Beside a robot's foot stands a connector box, open at the top, which needs a lid against dripping oil and dust. From the middle of the foot's end face, x runs outward and y sideways. The box reaches to x = 190 and y = ±270, with a further 5 mm sheet on one side. Four posts carry M6 threads in their tops, at x = 20 and 175, y = ±257. Behind the box, the foot's top lies 13 mm below the posts' tops, and the joint between foot and box should be covered too. Clamp screws in the foot have to stay reachable; their recesses end at x = −43. Nobody stands on the lid. It comes off whenever cables are changed, on 1,500 robots a year.

Drips are kept out by overhang, not by a seal. The lid is a flat sheet that reaches past the box on all sides, though its bevels end about flush with the two front corners. It runs to x = 203, 13 mm beyond the front, and to y = ±282, which is 12 mm beyond one side and 7 mm beyond the sheet on the other. Oil then falls clear of the connectors' wall, but not of the connectors: their housings stand about 25 mm out from it, catch what drips off the front edge and need seals of their own.

At the back it runs on to x = −37, over the joint with the foot, and stops 6 mm short of the clamp screws' recesses. The back corners are cut off at a slant and the front ones bevelled; all have 10 mm radii, since people pass here.

With no load but its own weight, 3 mm of 5052-H32 is enough on four posts, and it is light to lift off. It is laser cut and left bare, so there is no paint to scratch each time it is removed. Four 6.6 mm holes take the M6 screws.

CAD program (build123d, mm):

```python
"""Box lid, with its underside on z = 0. Here x counts from the robot's turning axis: the foot's end face lies at x = 385."""

from dataclasses import dataclass
from math import radians, sin, tan
from build123d import *

UP = Vector(0, 0, 1)
REAR = Vector(1, 0, 0)
FAR = Vector(0, 1, 0)
ORIGIN = Vector(0, 0, 0)
STOCK = 3  # machining allowance on castings
LEAD_IN = 0.8


def on(way, point=ORIGIN, turn=0):
    """The place at a point whose z points that way."""
    across = FAR if abs(way.X) > 0.99 else REAR - way * way.X
    return Location(Plane(Vector(point), x_dir=across, z_dir=way)) * Rot(0, 0, turn)


@dataclass
class Holes:
    """Holes that open toward `way`. sink: diameter and height of a spot face or counterbore above the points."""

    name: str
    way: Vector
    points: list
    d: float
    depth: float
    kind: str = "drill"
    through: bool = True
    sink: tuple = None
    pitch: float = 0

    def places(self, lift=0):
        return [on(self.way, Vector(p) + self.way * lift) for p in self.points]

    @property
    def drill(self):
        return self.d - self.pitch - 0.3 * (self.kind == "ream")

    @property
    def run_out(self):
        """How much deeper than its tap or reamer a blind hole is drilled."""
        return 2 if self.kind == "ream" else 2 * self.pitch

    def voids(self):
        steps = [(self.d, -self.depth, self.depth)]
        if self.run_out and not self.through:
            steps.append((self.drill, -self.depth - self.run_out, self.run_out))
        if self.sink:
            steps.append((self.sink[0], 0, self.sink[1]))
        return [at * Pos(0, 0, z) * Solid.make_cylinder(d / 2, h) for at in self.places() for d, z, h in steps]

    def threads(self):
        return [thread(False, self.d, self.pitch, Vector(p), Vector(p) - self.way * self.depth) for p in self.points]


def thread(male, d, pitch, start, end):
    return {"male": male, "d": d, "pitch": pitch, "from": list(start), "to": list(end)}


@dataclass
class Seat:
    """A round recess or facing: its floor's middle, diameter and height. hole: what is open before it is cut."""

    name: str
    way: Vector
    floor: tuple
    d: float
    height: float
    hole: float = 0
    fit: bool = False
    lead_in: float = LEAD_IN

    def voids(self):
        r, h = self.d / 2, self.height
        mouth = [(r, h - self.lead_in), (r + self.lead_in, h)] if self.fit else [(r, h)]
        return [spun(self.way, self.floor, [(0, 0), (r, 0), *mouth, (0, h)])]


@dataclass
class Flat:
    """A milled flat or keyseat: its floor's middle, length, width, height and corner radius."""

    name: str
    way: Vector
    floor: tuple
    length: float
    width: float
    height: float = STOCK + 1
    corner: float = 31.5

    def voids(self):
        with BuildPart() as void:
            with BuildSketch(Plane(on(self.way, self.floor))):
                short, long = sorted((self.length, self.width))
                if short > 2 * self.corner:
                    RectangleRounded(self.length, self.width, self.corner)
                else:
                    SlotOverall(long, short, rotation=90 * (self.width > self.length))
            extrude(amount=self.height)
        return [void.part]


@dataclass
class Sheet:
    """A flat cut piece on z = 0: corners (x, y, radius), holes (x, y, diameter), windows (x, y, length, width, radius)."""

    thickness: float
    corners: list
    holes: list = ()
    windows: list = ()
    threads: list = ()  # x, y, size
    openings: list = ()  # corners of each


NECK_END = 385
BOX_END = 570
BOX_HALF = 270
BOX_SHEET = 3
POST = 20
POST_X = (NECK_END + 20, BOX_END - POST / 2)
POST_Y = BOX_HALF - BOX_SHEET - POST / 2
BOX_LID = Sheet(
    BOX_SHEET,
    [(348, -225, 10), (388, -282, 10), (562, -282, 10), (588, -256, 10), (588, 256, 10), (562, 282, 10), (388, 282, 10), (348, 225, 10)],
    holes=[(x, s * POST_Y, 6.6) for x in POST_X for s in (-1, 1)],
)


def rounded(corners):
    """A face on XY through corners (x, y) or (x, y, radius)."""
    points, runs = [Vector(c[0], c[1]) for c in corners], []
    for k, corner in enumerate(corners):
        here, radius = points[k], corner[2] if len(corner) > 2 else 0
        back, ahead = (points[k - 1] - here).normalized(), (points[(k + 1) % len(points)] - here).normalized()
        if radius:
            half = radians(back.get_angle(ahead)) / 2
            crown = here + (back + ahead).normalized() * (radius / sin(half) - radius)
            runs.append([here + back * (radius / tan(half)), crown, here + ahead * (radius / tan(half))])
        else:
            runs.append([here])
    edges = []
    for run, following in zip(runs, runs[1:] + runs[:1]):
        if len(run) == 3:
            edges.append(Edge.make_three_point_arc(*run))
        if (following[0] - run[-1]).length > 1e-6:
            edges.append(Edge.make_line(run[-1], following[0]))
    return Face(Wire(edges))


def spun(way, point, corners):
    """Corners (radius, height, blend) revolved about the way through a point."""
    return on(way, point, 17) * Solid.revolve(Plane.XZ * rounded(corners), 360, Axis.Z)


def cut(*shapes):
    add(list(shapes), mode=Mode.SUBTRACT)


def machined(blank, cuts):
    """A blank less its seats, flats and holes."""
    with BuildPart() as piece:
        add(blank)
        for kind in (Flat, Seat, Holes):
            if voids := [void for feature in cuts if isinstance(feature, kind) for void in feature.voids()]:
                cut(*voids)
    return piece.part


shape = BOX_LID
cuts = ()

with BuildPart() as piece:
    with BuildSketch():
        add(rounded(shape.corners))
        for x, y, d in [*shape.holes, *shape.threads]:
            with Locations((x, y)):
                Circle(d / 2, mode=Mode.SUBTRACT)
        for x, y, length, width, radius in shape.windows:
            with Locations((x, y)):
                RectangleRounded(length, width, radius, mode=Mode.SUBTRACT)
        for corners in shape.openings:
            add(rounded(corners), mode=Mode.SUBTRACT)
    extrude(amount=shape.thickness, dir=UP)

result = machined(piece.part, cuts)
```
